Inside a swivelling spray ball, this tube carries liquid up from a well and releases it into a sleeve of air. Heights are from the ball's centre, along its axis.

The ball has a 3 H7 hole from −7.8 to −3.5, then a 4 mm gallery up to 7.4, where it opens into a wider recess. Air enters the gallery through its wall between −1.5 and −0.4. The tube goes in from the top.

Below the ball is the well, 8 mm across, with its rim at −6.9 and its floor at −11.2 when the ball is upright. The tube must also limit the swivel to between 15 and 16 degrees by touching the well's wall.

At 1.5 l/min it may hold back 1.6 bar. It works wet, at up to 100 °C, and 3,000 are needed a year.

The bore is 1.8 mm. At 1.5 l/min the liquid runs at 9.8 m/s, and with a discharge factor of 0.65 that costs about 1.1 bar, inside the 1.6 allowed.

The shank is 3.03 mm for a press fit in the 3 mm hole, and a 3.8 mm collar stops it on the gallery's floor. The collar is 1 mm high, so it stays below the air entries. Above it the tube is 3 mm, which leaves a 0.5 mm ring for air. The tip ends at 7, just inside the gallery, so the air still surrounds the liquid as it leaves.

The tail reaches down to −10.3. It meets the well's wall at about 15.6 degrees and clears the floor by 0.9 mm upright. Its last 0.9 mm tapers at 15 degrees to start the press fit.

Turned brass C360 keeps the diameters true and doesn't rust.

The part in CadQuery (millimetres):

```python
"""Jet tube."""

from math import radians, tan
import cadquery as cq

FINE_EDGE = 0.2
PRESS = 0.03
GALLERY_FLOOR = -3.5
JET_D, JET_BORE, JET_TIP, JET_TAIL = 3, 1.8, 7, -10.3
TAPER_L, TAPER_ANGLE, COLLAR_D, COLLAR_H = 0.9, 15, 3.8, 1

tail_r = (JET_D + PRESS) / 2

tube = (
    cq.Workplane("XZ")
    .polyline([
        (JET_BORE / 2, JET_TAIL),
        (tail_r - TAPER_L * tan(radians(TAPER_ANGLE)), JET_TAIL),
        (tail_r, JET_TAIL + TAPER_L),
        (tail_r, GALLERY_FLOOR),
        (COLLAR_D / 2, GALLERY_FLOOR),
        (COLLAR_D / 2, GALLERY_FLOOR + COLLAR_H),
        (JET_D / 2, GALLERY_FLOOR + COLLAR_H),
        (JET_D / 2, JET_TIP - FINE_EDGE),
        (JET_D / 2 - FINE_EDGE, JET_TIP),
        (JET_BORE / 2, JET_TIP),
    ])
    .close()
    .revolve(360, (0, 0, 0), (0, 1, 0))
)

result = tube
```
